- Keeps dirt out of one open hose port between factory and dealer, who pulls it out by hand and throws it away.
- Datum is the port's flat face. Going in: a cone from 11.4 to 10.5 mm in the first 0.8 mm, a smooth 10.5 mm seat to 2.5 mm, then a 3/8-24 UNF thread (8.4 mm inside its crests) to 9.6 mm.
- The seat later takes an O-ring at 10 bar, so it must not be scratched, nor the thread filled with crumbs.
- No pressure; only transport knocks and ordinary storage.
- Must be easy to see, so that nobody dives with it in place.
- 5,000 a year.

A soft push-in plug holds by its own squeeze and can't scratch the seat. I mould it in TPE, in bright blue so that it is noticed.

- **Grip:** a 10.8 mm band presses into the 10.5 mm seat. The band is hollow behind, with a wall of about 1.1 mm, so it gives way under a thumb.
- **Pilot:** below the band the plug narrows to 8.3 mm and then 7.8 mm. It finds the hole and passes inside the thread crests; only the soft cone between pilot and band touches the thread's mouth.
- **Rim:** outside the port the plug flares from 12 to 14.5 mm and stands 3.2 mm proud. A fingernail gets under the flare to pull it.
- **Cup:** the hollow opens outward, with a closed 1 mm floor at the inner end. It saves material, and the dirt barrier stays whole.

CAD program (OpenSCAD, mm):

```openscad
// Shipping plug.

$fn = 96;

ip_seal = 10.5;

// Half section: [radius, z]
profile = [
    [0, -5.5],
    [7.8 / 2, -5.5],
    [8.3 / 2, -3.2],
    [(ip_seal + 0.3) / 2, -2],
    [(ip_seal + 0.3) / 2, 0],
    [12 / 2, 0],
    [14.5 / 2, 2.4],
    [14.5 / 2, 3.2],
    // Bore, from the rim down to its floor
    [12.6 / 2, 3.2],
    [8.8 / 2, 0.4],
    [8.6 / 2, -1.4],
    [6.4 / 2, -2.8],
    [6 / 2, -4.5],
    [0, -4.5],
];

module plug() {
    rotate_extrude()
        polygon(profile);
}

plug();
```
